A drone's upper motor hangs upside down under a printed floor, in the intake air. Design what it is fixed to. The floor is plastic, so the motor's heat must go to the air instead.

Centre everything on the motor's axis. The motor has a base 49 mm across, with four M3 threads on a 25 mm circle that take at most 4 mm of screw; its middle 12 mm must stay free. Eight M3 screws go up through the floor into the frame, in pairs at 0, 90, 180 and 270°, 38 mm out and 10 mm to each side. The floor is 4 mm thick and has a round opening of 36 mm on the axis.

Two screw heads, 5.6 mm across and 2.4 mm high, stick out of the floor's underside at 23 mm, at 0 and 180°. Three motor leads of 2.8 mm run out at 225° and turn up through the floor 30 mm from the axis. They mustn't rub.

Thrust is 23 N upward, torque 0.48 N m. Build rate: three a year.

Heat rules out plastic, and three a year rules out anything with tooling, so this is a flat laser-cut part in 3.04 mm aluminium 6061-T6. At that thickness an M3 × 6 screw enters the motor by just under 3 mm. The four cap heads, 3 mm high, reach 15.3 mm from the axis and stand in the floor's opening.

The shape is a cross, 86 mm over its arms and 30 mm wide, which reaches the eight frame screws and leaves the corners open to the air. A slot 9 mm wide splits each arm from 19 mm outward. It clears the two screw heads under the floor, so the cross lies flat. All four arms have the slot, so it can go on any way round.

The motor's leads turn up through one inside corner. There I cut a round relief of 14 mm, centred 28 mm from the axis, so that no lead bears on a cut edge. It too is repeated in all four corners. The narrowest prong left beside a relief is about 8 mm wide.

The model, in CadQuery:

```python
"""Motor mount. An aluminium cross under the floor: the upper motor is screwed to metal, and its heat goes to the inflow."""

import cadquery as cq

MOUNT_T = 3.04  # the aluminium plates that carry the two motors, 0.120 inch sheet
STATIONS = (0, 90, 180, 270)  # right, rear, left, front
M3_HOLE = 3.4
SCREW_Y = 10  # the screws of each station stand in pairs, this far to each side
PAD_SCREW_X = 38
MOTOR_CIRCLE, MOTOR_CLEAR, MOTOR_HOLE = 25, 12, 3.2  # four M3 on a 25 mm circle, in close holes
MOUNT_R, MOUNT_W, MOUNT_FORK, MOUNT_FORK_X = 43, 30, 9, 19  # the upper motor's cross
MOUNT_RELIEF_AT, MOUNT_RELIEF_D = 28, 14  # in its inside corners, where the motor's leads pass
ESC_ANGLES = (225, 45)  # upper motor's, lower motor's

forks = (
    cq.Workplane("XY")
    .polarArray(MOUNT_FORK_X + MOUNT_R / 2, 0, 360, len(STATIONS))
    .rect(MOUNT_R, MOUNT_FORK)
    .extrude(MOUNT_T)
)
reliefs = (  # no lead bears on an edge, whichever way round the cross goes on
    cq.Workplane("XY")
    .polarArray(MOUNT_RELIEF_AT, ESC_ANGLES[0], 360, len(STATIONS))
    .circle(MOUNT_RELIEF_D / 2)
    .extrude(MOUNT_T)
)

mount = (
    cq.Workplane("XY")
    .rect(2 * MOUNT_R, MOUNT_W)
    .extrude(MOUNT_T)
    .union(cq.Workplane("XY").rect(MOUNT_W, 2 * MOUNT_R).extrude(MOUNT_T))
    .cut(forks)
    .cut(reliefs)
    .edges("|Z")
    .fillet(2)
)

mount = (
    mount.faces(">Z")
    .workplane(origin=(0, 0, 0))
    .pushPoints([(0, 0)])
    .hole(MOTOR_CLEAR)
    .polarArray(MOTOR_CIRCLE / 2, 0, 360, 4)
    .hole(MOTOR_HOLE)
    .rarray(2 * PAD_SCREW_X, 2 * SCREW_Y, 2, 2)
    .hole(M3_HOLE)
    .rarray(2 * SCREW_Y, 2 * PAD_SCREW_X, 2, 2)
    .hole(M3_HOLE)
)

result = mount
```
